Inside a small uncrewed boat, this shelf carries a 6 kg power box and the user's 10 kg payload. All distances run forward from the aft bulkhead, at the centreline. Glued with epoxy to all three, the shelf butts on that bulkhead and rests on two level frames, 8 mm thick, whose aft faces are at 332 and 686 mm. The box has M6 mounts 137 mm to each side, at 227 and 623 mm, and its fore wall is at 610. The payload takes four M6 screws, 230 mm across by 160 along, centred at 115 mm; its leads go down through the shelf. A 58 mm bilge pump at 650 mm must lift out upwards. A 16 mm drain valve sticks 16 mm out of the bulkhead, its axis 5 mm below the shelf's underside. Waves add up to 3 g in damp, salty air. Build 40 a year.

A flat panel with many openings suits laser-cut plywood, 8 mm thick and varnished. It measures 300 x 694 mm and reaches from the bulkhead to the far side of the fore frame.

A 180 x 330 mm window lets the pump out ahead of the power box and opens the shelf under it. A second, 130 x 150 mm, passes the payload's leads. A notch 32 mm wide and 40 deep clears the drain valve.

The aft span is the hard one. The waves' 3 g come on top of the weight itself, so payload and half the box, 13 kg at 4 g, make 510 N. Put at the middle of 332 mm, that is 42 N m. Beside the window and through two screw holes, 157 mm of width remains, so the stress is 42,000 / (157 x 8² / 6) = 25 MPa. The real load is spread over the screws and gives less. Along its face grain birch plywood bears about 45 MPa dry and 30 MPa damp, but across it only 30 and 20. So the face grain must run fore and aft, and then the shelf holds. All eight screw holes are 6.6 mm.

The model, in CadQuery:

```python
"""Payload shelf. The origin is on its underside, below the middle of the power box, 425 mm forward of the aft bulkhead; y runs aft, z up."""

import cadquery as cq

CLEAR = {3: 3.4, 4: 4.5, 5: 5.5, 6: 6.6, 8: 9, 10: 11, 12: 13.5}  # clearance holes by thread


def grid(dx, dy, x=0, y=0):
    """The four corners of a rectangle about (x, y)."""
    return [(x + i * dx / 2, y + j * dy / 2) for j in (-1, 1) for i in (-1, 1)]


def oblong(width, length, radius, x=0, y=0):
    return cq.Workplane("XY").center(x, y).rect(width, length).extrude(PLY).edges("|Z").fillet(radius)


PLY = 8
BULKHEAD_YS = (450, 1107, 2400)  # fore faces
FRAME_YS = (640, 915, 1706, 2060, 2645)
DRAIN_D = 16
POWER_BOX, POWER_Y = (300, 370, 125, 20), 1975
CASE_LUG = 26  # square, outside each corner of the case
POWER_MOUNTS = (POWER_BOX[0] - CASE_LUG, POWER_BOX[1] + CASE_LUG)

fore, aft, window = FRAME_YS[2] - POWER_Y, BULKHEAD_YS[2] - POWER_Y, 330
shelf = (
    oblong(POWER_BOX[0], aft - fore, 10, 0, (fore + aft) / 2)
    .cut(oblong(180, window, 30, 0, fore + PLY + 2 + window / 2))  # over the pump, and under the power box
    .cut(oblong(130, 150, 30, 0, aft - 145))  # for the payload's leads
    .cut(oblong(2 * DRAIN_D, 80, 8, 0, aft))  # for the drain valve
)

result = (
    shelf.copyWorkplane(cq.Workplane("XY"))
    .pushPoints(grid(*POWER_MOUNTS) + grid(230, 160, 0, aft - 115))  # the aft four take the payload
    .circle(CLEAR[6] / 2)
    .cutBlind(PLY)
)
```
